An encoder reads the angle of a small motor from a magnet on its shaft. This part carries the magnet. Heights start at the shaft's last step, z = 0.

- Shaft tail: 2.97 mm across, 3.5 mm long, with a flat 1 mm from the axis.
- Magnet: a disc 6 mm across and 2.5 mm thick, magnetised across its diameter. Its outer face belongs at z = 6.5, because the sensor chip begins at z = 8.1.
- The field must reach the sensor undisturbed.
- A fixed face lies at z = -0.5. Two posts leave a free circle of 16 mm.
- It turns at 5,400 rpm and must never slip, since the motor's control depends on this angle.
- It must come off for service.
- One for each motor, 1,500 a year.

A steel hub would draw the field away from the sensor, so the material has to be non-magnetic. Brass is, and it turns and taps cleanly at this size.

The hub is 8 mm across and 6.5 mm long. Its end pocket is 6.1 mm wide and 2.5 mm deep, so the bonded magnet lies flush and the hub's length helps set the distance to the chip. The pocket's wall is 0.95 mm. Bore and pocket are made in one chucking, because an eccentric magnet would show as an angle error.

Against slipping, an M2 set screw bears on the shaft's flat, and medium-strength thread locker keeps it from working loose. A press fit would hold too, but it would make removal hard on so thin a tail. The screw sits 2 mm up, which keeps a millimetre between its thread and the pocket. It has about 2.5 mm of thread, and a 3 mm screw ends level with the outside, so it turns clear of the posts. The screw is of A2 stainless steel, because a common steel one, a millimetre behind the magnet and all on one side, would disturb the field.

The model, in build123d:

```python
"""Magnet hub."""

import math
from build123d import *

LEAD = 0.3  # lead-in chamfer
SET_SCREW = 2
TAIL = 3
HUB_D = 8
HUB_L = 6.5
HUB_SCREW_Z = 2
DISC_T = 2.5
DISC_POCKET = 6.1
UP = (Align.CENTER, Align.CENTER, Align.MIN)


def polar(r, angle):
    return r * math.cos(math.radians(angle)), r * math.sin(math.radians(angle))


def steps(*rows):
    """Half section of a round piece, to revolve about z: a (diameter, from, to) for each step."""
    with BuildSketch(Plane.XZ) as section:
        for d, low, high in rows:
            with Locations((0, low)):
                Rectangle(d / 2, high - low, align=Align.MIN)
    return section.sketch


def rims(piece, *rows):
    """The round edges about z that have these (diameter, height)."""
    rounds = [e for e in piece.edges().filter_by(GeomType.CIRCLE) if math.hypot(e.arc_center.X, e.arc_center.Y) < 1e-4]
    return [e for e in rounds for d, z in rows if abs(2 * e.radius - d) < 1e-4 and abs(e.arc_center.Z - z) < 1e-4]


def radial(angle, r, z):
    """A place on a round face, with its z pointing outward."""
    return Location(Plane((*polar(r, angle), z), x_dir=(0, 0, 1), z_dir=(*polar(1, angle), 0)))


with BuildPart() as hub:
    Cylinder(HUB_D / 2, HUB_L, align=UP)
    revolve(steps((TAIL, 0, HUB_L), (DISC_POCKET, HUB_L - DISC_T, HUB_L)), Axis.Z, mode=Mode.SUBTRACT)
    chamfer(rims(hub, (HUB_D, 0), (HUB_D, HUB_L), (TAIL, 0)), LEAD)
    with Locations(radial(270, HUB_D / 2, HUB_SCREW_Z)):
        Hole(SET_SCREW / 2, HUB_D / 2)

result = hub.part
```
